Coils are wound straight onto the teeth of a motor core. Something must keep the copper off the steel at each end of the core and stop the turns from sliding off the teeth, inward or outward.

Radii count from the axis, heights from the core's end face.

- 27 teeth, 5 mm wide with parallel sides, the first at 0 degrees. The slots between have round bottoms of radius 1.48 centred at radius 34.3.
- Coils fill radii 34.2 to 46.3 and rise 5 mm; a circuit board lies on them, so stand no higher.
- A carrier lip 59.6 mm across stands 3.5 mm high in the middle.
- Position sensors occupy three tooth tips from radius 48.4 outward.
- Three 2 mm holes, on a 64 mm circle at 0, 120 and 240 degrees, are free for locating.
- The winding can stay at 140 °C for hours. Wire tension pulls across the teeth.
- 40,000 a year.

Moulded PA6-GF30 insulates, and the glass keeps it stiff against warm, tight wire. The V0 grade doesn't feed a flame. Hours at 140 °C are near the limit for PA6 and need an ageing test.

The cap is a ring 1.5 mm thick with a 5 mm finger on each tooth, so that its edges follow the slots. Its 60.2 mm bore clears the carrier's lip by 0.3 mm all round, and the fingers end at radius 47.8, short of the sensors.

Two walls hold the turns. A collar 1.5 mm thick at the bore rises to the coils' own height, 5 mm. At each finger's end a fence 1.2 mm thick starts at radius 46.4, just outside the coil, and stands 3.5 mm above the plate. That is 5 mm above the core, level with the collar and the coil's top, and no higher than the board allows. A fence of 2.5 mm would end 1 mm short of the coil's top, and the uppermost turns could slip outward over it.

Three tapered pegs, 1.9 mm at the root and 2.5 mm long, line the fingers up with the teeth. The face on the core is flat, which makes it the parting face. Collar and fences have 2 degrees of draft away from it.

The model, in CadQuery:

```python
"""End cap. Lies on the core at z = 0; collar and fences keep the coils on the teeth."""

import math
import cadquery as cq

TEETH = 27
CORE_D = 100
SHEET_T = 0.5
SHEETS = 56
CORE_L = SHEETS * SHEET_T
TOOTH_W = 5
SLOT_ROOT = 34.3  # centre of the slot's round bottom
TOOTH_PITCH = 360 / TEETH
HALF_PITCH = math.radians(TOOTH_PITCH / 2)
SLOT_ROOT_R = SLOT_ROOT * math.sin(HALF_PITCH) - TOOTH_W / 2
PEGS, PEG_PCD, PEG_HOLE_D, PEG_L = 3, 64, 2, 2.5
CAP_BORE, CAP_T, CAP_COLLAR_T, CAP_FENCE_T, CAP_FENCE_H = 60.2, 1.5, 1.5, 1.2, 3.5  # the fences end level with the coils
CAP_D = 95.6
COIL_TO = 46.3
COIL_END = 19


def tan(degrees):
    return math.tan(math.radians(degrees))


def polar(radius, degrees, z=0):
    return cq.Vector(radius * math.cos(math.radians(degrees)), radius * math.sin(math.radians(degrees)), z)


def turned(outline):
    """A solid of revolution about z from (radius, z) corners."""
    return cq.Workplane("XZ").polyline(outline).close().revolve(360, (0, 0, 0), (0, 1, 0))


def slot_half_width(along):
    return along * math.tan(HALF_PITCH) - TOOTH_W / 2 / math.cos(HALF_PITCH)


def slot_cutter(top, depth):
    """One slot about +x: round bottom and the sides of two parallel teeth."""
    tangent = cq.Vector(SLOT_ROOT, 0) + polar(SLOT_ROOT_R, 90 + TOOTH_PITCH / 2)
    return (
        cq.Workplane("XY")
        .moveTo(tangent.x, tangent.y)
        .lineTo(top, slot_half_width(top))
        .lineTo(top, -slot_half_width(top))
        .lineTo(tangent.x, -tangent.y)
        .threePointArc((SLOT_ROOT - SLOT_ROOT_R, 0), (tangent.x, tangent.y))
        .close()
        .extrude(depth)
    )


def end_cap_plate():
    """The end cap's plate: a ring with a finger on each tooth."""
    slot = slot_cutter(CORE_D / 2, CAP_T).val()
    slots = (
        cq.Workplane("XY")
        .polarArray(0, TOOTH_PITCH / 2, 360, TEETH)
        .eachpoint(lambda loc: slot.moved(loc))
    )
    return cq.Workplane("XY").circle(CAP_D / 2).circle(CAP_BORE / 2).extrude(CAP_T).cut(slots)


collar_h, bore = COIL_END - CORE_L / 2, CAP_BORE / 2
lean = (collar_h - CAP_T) * tan(2)
collar = turned([(bore, CAP_T), (bore + CAP_COLLAR_T, CAP_T), (bore + CAP_COLLAR_T - lean, collar_h), (bore + lean, collar_h)])

fences = (
    cq.Workplane("XY", origin=(0, 0, CAP_T))
    .polarArray(COIL_TO + 0.1 + CAP_FENCE_T / 2, 0, 360, TEETH)
    .rect(CAP_FENCE_T, TOOTH_W - 0.4)
    .extrude(CAP_FENCE_H, taper=2)
)

peg = cq.Solid.makeCone(PEG_HOLE_D / 2 - 0.2, PEG_HOLE_D / 2 - 0.05, PEG_L, pnt=cq.Vector(0, 0, -PEG_L))
pegs = cq.Workplane("XY").polarArray(PEG_PCD / 2, 0, 360, PEGS).eachpoint(lambda loc: peg.moved(loc))

result = end_cap_plate().union(collar).union(fences).union(pegs)
```
